A 4.6 kg wire feeder with its gas valve rides behind a robot's elbow, and this part carries both, through every tilt of the arm, in spatter and dust. Take as datum the midpoint between two M8 threads, 52 mm apart on a level line in the elbow's upright rear face, seen from behind. A 3 mm cover lies on that face, between it and this part, and distances behind are taken from the cover's outside. The feeder's insulating pad, 158 from front to back and 104 across, must lie 21 mm below the datum, its centre 125 behind the cover and 18 to the right, with four bushes of 9 mm shank on 116 × 64; the valve hangs underneath from two M4 screws 40 apart from front to back, their middle 173 behind and 77 to the right. We need 200 a year.

A level seat on an upright face calls for an angle, and one bend makes it: a shelf and a flange from one blank of S235, cut by laser, bent and painted.

The feeder's weight acts 125 mm out: 4.6 × 9.81 × 0.125 = 5.6 N m at the bend. There the part is 84 mm wide, and at 6 mm thick it sees 5600 / (84 × 6²/6) = 11 MPa. Even five times that, in a hard stop, is far below yield, so no ribs are needed. The inner bend radius is 6, equal to the thickness.

The shelf runs 219 mm back and is 126 wide, because the valve hangs out to the right of the feeder. Toward the bend it narrows to the flange's 84. Holes of 9.3 mm pass the feeder's insulating bushes, and two of 4.5 the valve's screws. The flange rises past the two M8 screws, in 9 mm holes, and ends 18 mm above them.

The part in FreeCAD (millimetres):

```python
"""Feeder bracket.

The shelf's underside is z = 0, and x = 0 is the elbow's rear face, under its 3 mm cover; -x is back, and -y is right as seen from behind.
The datum between the two M8 threads is at (0, -16, 27). Heights among the constants count from the elbow's axis, 76 below the shelf's underside.
"""

import math
import FreeCAD as App
import Part
from FreeCAD import Vector

CLEARANCE = {3: 3.4, 4: 4.5, 5: 5.5, 6: 6.6, 8: 9, 10: 11, 16: 18}

REAR_COVER_T = 3
BRACKET_SCREWS = [(-42, 103), (10, 103)]
SHELF_T, SHELF_Z, SHELF_REAR, SHELF_Y, SHELF_FLANGE_Y, SHELF_FLANGE_TOP = 6, 76, -222, (-100, 26), (-58, 26), 121
FEEDER_X = -128
FEEDER_SCREWS = [(FEEDER_X + u, -34 + v) for u in (-58, 58) for v in (-32, 32)]
VALVE_AT, VALVE_PITCH = (-176, -93), 40


def outline(*corners):
    """A polygon of (u, v) or (u, v, radius) corners."""
    points, edges, ends = [Vector(c[0], c[1], 0) for c in corners], [], []
    for k, corner in enumerate(corners):
        here, r = points[k], corner[2] if len(corner) > 2 else 0
        if not r:
            ends.append((here, None, here))
            continue
        back = (points[k - 1] - here).normalize()
        on = (points[(k + 1) % len(points)] - here).normalize()
        half = back.getAngle(on) / 2
        start = here + back * (r / math.tan(half))
        middle = here + (back + on).normalize() * (r / math.sin(half) - r)
        end = here + on * (r / math.tan(half))
        ends.append((start, middle, end))
    for (start, middle, end), following in zip(ends, ends[1:] + ends[:1]):
        if middle is not None:
            edges.append(Part.Arc(start, middle, end).toShape())
        if (following[0] - end).Length > 1e-6:
            edges.append(Part.LineSegment(end, following[0]).toShape())
    return Part.Face(Part.Wire(edges))


def blank(face, t, *holes):
    """A flat outline of thickness t less (u, v, d) holes."""
    sheet = face.extrude(Vector(0, 0, t))
    return sheet.cut([Part.makeCylinder(d / 2, t, Vector(u, v, 0)) for u, v, d in holes])


SHELF_BEND_X = -REAR_COVER_T - 2 * SHELF_T
FEEDER_BUSH = (9, 19, 3)


def feeder_shelf():
    (y0, y1), (f0, f1) = SHELF_Y, SHELF_FLANGE_Y
    shape = outline((SHELF_REAR, y0, 10), (SHELF_BEND_X - 56, y0, 20), (SHELF_BEND_X - 8, f0, 10), (SHELF_BEND_X, f0), (SHELF_BEND_X, f1), (SHELF_REAR, y1, 10))
    return blank(shape, SHELF_T, *((*p, FEEDER_BUSH[0] + 0.3) for p in FEEDER_SCREWS), *((VALVE_AT[0] + s * VALVE_PITCH / 2, VALVE_AT[1], CLEARANCE[4]) for s in (1, -1)))


def feeder_bend():
    """A right-angle bend of radius t from the edge of the shelf."""
    t = SHELF_T
    y0, y1 = SHELF_FLANGE_Y
    profile = outline((0, 0), (2 * t, 0, 2 * t), (2 * t, 2 * t), (t, 2 * t), (t, t, t), (0, t))
    bend = profile.extrude(Vector(0, 0, y1 - y0))
    # sketched in x and z; heights toward -y
    bend.Placement = App.Placement(Vector(SHELF_BEND_X, y1, 0), App.Rotation(Vector(1, 0, 0), 90))
    return bend


def feeder_flange():
    high, foot = SHELF_FLANGE_TOP - SHELF_Z - 2 * SHELF_T, SHELF_Z + 2 * SHELF_T
    y0, y1 = SHELF_FLANGE_Y
    flange = blank(outline((y0, 0), (y1, 0), (y1, high, 8), (y0, high, 8)), SHELF_T, *((y, z - foot, CLEARANCE[8]) for y, z in BRACKET_SCREWS))
    # sketched in y and z; heights toward +x
    flange.Placement = App.Placement(Vector(SHELF_BEND_X + SHELF_T, 0, 2 * SHELF_T), App.Rotation(Vector(1, 1, 1), 120))
    return flange


result = feeder_shelf().multiFuse([feeder_bend(), feeder_flange()]).removeSplitter()
Part.show(result)
```
